- Reinforces the inside of a survey drone's 3 mm plywood cabin side where a wing panel plugs in.
- Datum: centre of the wing tube's sleeve, 28 mm outside diameter. Forward and up are positive.
- Also passing through: 8 mm dowels at (55, -11) and (-180, -9); an M6 thumb screw at (-65, -2), its head bearing on this part; a 14 mm connector at (-125, -4), glued in.
- Room: formers at 80 mm ahead and 222 mm behind; windows in the side from 40 mm below. The side's top edge rises to 26 mm above the datum, but hatch beams leave only 9 mm above it from 60 mm ahead, and 6 mm from 175 mm behind.
- Load: 180 N upward from the sleeve at 4 g.
- 400 a year.

The cabin side alone gives the sleeve and dowels only 3 mm to bear on. A second 3 mm layer of birch plywood, glued flat inside, doubles that. At 180 N the sleeve then presses with 180 / (28 × 6) = 1.1 MPa.

One plate takes in all five holes, so a single laser cut fixes their spacing, and plain rods through the holes line it up for gluing. It is 270 mm long. The top edge peaks over the sleeve, where it leaves about 6.5 mm of wood, and drops at both ends to pass under the hatch beams.

Hole sizes follow their jobs: 28.1 mm for the glued sleeve, 8.1 mm for the sliding dowels, 6.6 mm for the screw and 14.1 mm for the connector. The outline is the same for left and right, so one part serves both. Corners are rounded at 5 mm.

The model, in CadQuery:

```python
"""Side doubler. X is forward and Y up; the datum, the centre of the sleeve, lies at (-100, 430)."""

import cadquery as cq

PLY = 3
GLUE = 0.05
WING_Z = 413
TUBE_X = -100
TUBE_Z = 17
SLEEVE_D = 28
WING_PINS = ((-45, 6), (-280, 8))
PIN_D = 8
THUMB_AT = (-165, 15)
LEAD_AT = (-225, 13)
ROOT_PLUG_D = 14


def rounded(points, r):
    return cq.Sketch().polygon([*points, points[0]]).vertices().fillet(r).reset()


def holes(sketch, points, d):
    return sketch.push(points).circle(d / 2, mode="s").reset()


def wing_root_holes(sketch, z, sleeve, pin, thumb):
    holes(sketch, [(TUBE_X, z + TUBE_Z)], sleeve)
    holes(sketch, [(x, z + v) for x, v in WING_PINS], pin)
    holes(sketch, [(THUMB_AT[0], z + THUMB_AT[1])], thumb)
    holes(sketch, [(LEAD_AT[0], z + LEAD_AT[1])], ROOT_PLUG_D + 2 * GLUE)
    return sketch


profile = rounded([(-26, 404), (-26, 430), (-85, 451), (-200, 448), (-296, 430), (-296, 406)], 5)
profile = wing_root_holes(profile, WING_Z, SLEEVE_D + 0.1, PIN_D + 0.1, 6.6)

result = cq.Workplane("XY").placeSketch(profile).extrude(PLY / 2, both=True)
```
